The spindle takes torque from a universal joint to a pinion in a vacuum sensor head. Datum: the pinion's underside, heights upward.

- Two plastic bushes, bore about 5.06 mm: from -5 to 0 and from 19.5 to 24.5 mm. A fixed plug lies at -5.5 mm.
- Pinion: 5 mm bore, 11 mm high, with an M2 set screw at 8.5 mm.
- A DIN 6799 size 4 clip, 0.7 mm thick, runs just below the upper bush and limits upward play.
- Joint: its lower end at 41 mm, with a 4 mm bore 8 mm deep and a 1.5 mm cross pin at 45 mm.
- Torque 50 N mm, either way, slow.
- No lubricant; bake at 130 °C.
- Yearly need: 300.

With 50 N mm to carry, fits decide this shaft rather than strength. It is turned from 304, with the journal ground, because it runs dry in plastic.

The main length is 4.95 mm in diameter, which gives the bushes about 0.1 mm and slips through the pinion. It is 46 mm long, from 0.5 mm above the plug to the joint's lower end, where its shoulder stops the joint. The last 8 mm is 3.98 mm for the joint's bore, cross-drilled 1.5 mm. At that hole the nominal shear stress is about 50/7.9 = 6 MPa.

A flat, 5 mm long and cut to 2 mm from the axis, lies under the set screw, so torque does not rest on friction and the screw's mark stays below the journal's surface. The clip groove is 4 mm in diameter and 0.75 mm wide. It places the clip 0.1 mm under the bush.

CAD program (OpenSCAD, mm):

```openscad
// Spindle, upright. z = 0 is its lower end, 5 mm below the pinion's underside.
// WHEEL_Z, JOINT_Z, SPINDLE_Z and CLIP_Z count from 3 mm below that end.

$fn = 96;

EDGE = 0.3;  // edge break
PLAY = 0.05;  // running fits, off the shaft
GEAR_T = 6;
PINION_HUB_H = 5;
GRUB_Z = GEAR_T + PINION_HUB_H / 2;
BASE_T = 7;
SHAFT_D = 5;
THRUST_T = 1;
WHEEL_Z = BASE_T + THRUST_T;
JOINT_Z = 63;
JOINT_HALF = 14;
PIN_D = 1.5;
PIN_AT = 4;
TIP_D = 4;
STUB_D = TIP_D - 0.02;  // slip fit in the joint
STUB_L = 8;
SPINDLE_Z = 3;
FLAT_DEPTH = 0.5;
FLAT_L = 5;
STUB_AT = JOINT_HALF - STUB_L;
SPINDLE_L = JOINT_Z - STUB_AT - SPINDLE_Z;
FLAT_AT = WHEEL_Z + GRUB_Z - SPINDLE_Z;
FLAT_R = SHAFT_D / 2 - FLAT_DEPTH;
CLIP_D = 4;
CLIP_GROOVE_W = 0.75;
CLIP_Z = 26.7;
eps = 0.01;

// The round body: shaft and stub, with both ends chamfered.
module body() {
    shaft_r = (SHAFT_D - PLAY) / 2;
    stub_r = STUB_D / 2;
    rotate_extrude()
        polygon([
            [0, 0],
            [shaft_r - EDGE, 0],
            [shaft_r, EDGE],
            [shaft_r, SPINDLE_L - STUB_L],
            [stub_r, SPINDLE_L - STUB_L],
            [stub_r, SPINDLE_L - EDGE],
            [stub_r - EDGE, SPINDLE_L],
            [0, SPINDLE_L]
        ]);
}

module clip_groove() {
    translate([0, 0, CLIP_Z - SPINDLE_Z])
        linear_extrude(CLIP_GROOVE_W)
            difference() {
                circle(SHAFT_D);
                circle(CLIP_D / 2);
            }
}

module spindle() {
    difference() {
        body();
        clip_groove();
        // grub screw flat
        translate([-SHAFT_D / 2, -FLAT_R - FLAT_DEPTH, FLAT_AT - FLAT_L / 2])
            cube([SHAFT_D, FLAT_DEPTH, FLAT_L]);
        // pin hole
        translate([0, 0, SPINDLE_L - PIN_AT])
            rotate([0, 90, 0])
                cylinder(d = PIN_D, h = STUB_D + 2 * eps, center = true);
    }
}

spindle();
```
